Two of these clamp a bracket down on a drone's moulded arm, one from each side, so we need twenty a year. Each reaches under the arm's edge and pulls the bracket down.

Take heights from the underside of the arm's rail, and distances from the arm's centreline. The rail's underside is flat only from 11 to 12.5 mm out. The bracket's sole lies 0.4 mm higher, with a 2.3 mm pilot hole for a thread-forming screw at 17.5 mm. From 21.9 mm to its edge at 24.5 mm the bracket has a rebate, 14 mm wide, whose ceiling is 2.4 mm up.

A speed controller hangs below the arm: 25 mm wide, its top 4.5 mm below the rail's underside, with edges rounded to 3 mm. Don't touch it. Expect vibration, and up to 200 N of pull from the screw.

I make it a small toe clamp. The toe reaches in to 11 mm and bears on the rail's flat strip; a heel 2.4 mm high stands in the bracket's rebate; the screw pulls between them, almost midway, so each end gets about half. The 0.4 mm gap under the sole makes sure that toe and heel carry the load, not the middle. The heel in its rebate also stops the clamp from turning on its one screw.

It is sintered PA12, 14 mm wide and 5 mm thick. With 200 N in the screw the toe carries 100 N on a 5.75 mm lever; across the 3.2 mm hole that is 575/45 = 13 MPa. Printed on its side, its layers run from toe to heel, so the bending doesn't pull them apart.

The lower edges are chamfered 2 mm, which takes the toe clear of the speed controller's rounded edge.

CAD program (FreeCAD, mm):

```python
"""Saddle keeper. A toe clamp: its heel stands on the bracket, and its screw draws the toe up against the arm's rail, clear of the speed controller. The origin is on the arm's centreline, at the rails' underside"""

import FreeCAD as App
import Part
from FreeCAD import Vector

M3_CLEAR = 3.2
WAIST_W = 25
KEEPER_W = 14
KEEPER_T = 5
KEEPER_HEEL = 2.4
KEEPER_TOE_Y, KEEPER_SCREW_Y, KEEPER_HEEL_Y = WAIST_W / 2 - 1.5, 17.5, 24.5
CHAMFER = 2

heel = KEEPER_HEEL_Y - KEEPER_HEEL
side = [
    (KEEPER_TOE_Y, -KEEPER_T + CHAMFER),
    (KEEPER_TOE_Y + CHAMFER, -KEEPER_T),
    (KEEPER_HEEL_Y - CHAMFER, -KEEPER_T),
    (KEEPER_HEEL_Y, -KEEPER_T + CHAMFER),
    (KEEPER_HEEL_Y, KEEPER_HEEL),
    (heel, KEEPER_HEEL),
    (heel, 0),
    (KEEPER_TOE_Y, 0),
]
points = [Vector(-KEEPER_W / 2, y, z) for y, z in side]
keeper = Part.Face(Part.makePolygon(points + points[:1])).extrude(Vector(KEEPER_W, 0, 0))
hole = Part.makeCylinder(M3_CLEAR / 2, KEEPER_T + 2, Vector(0, KEEPER_SCREW_Y, -KEEPER_T - 1))

result = keeper.cut(hole)
Part.show(result)
```
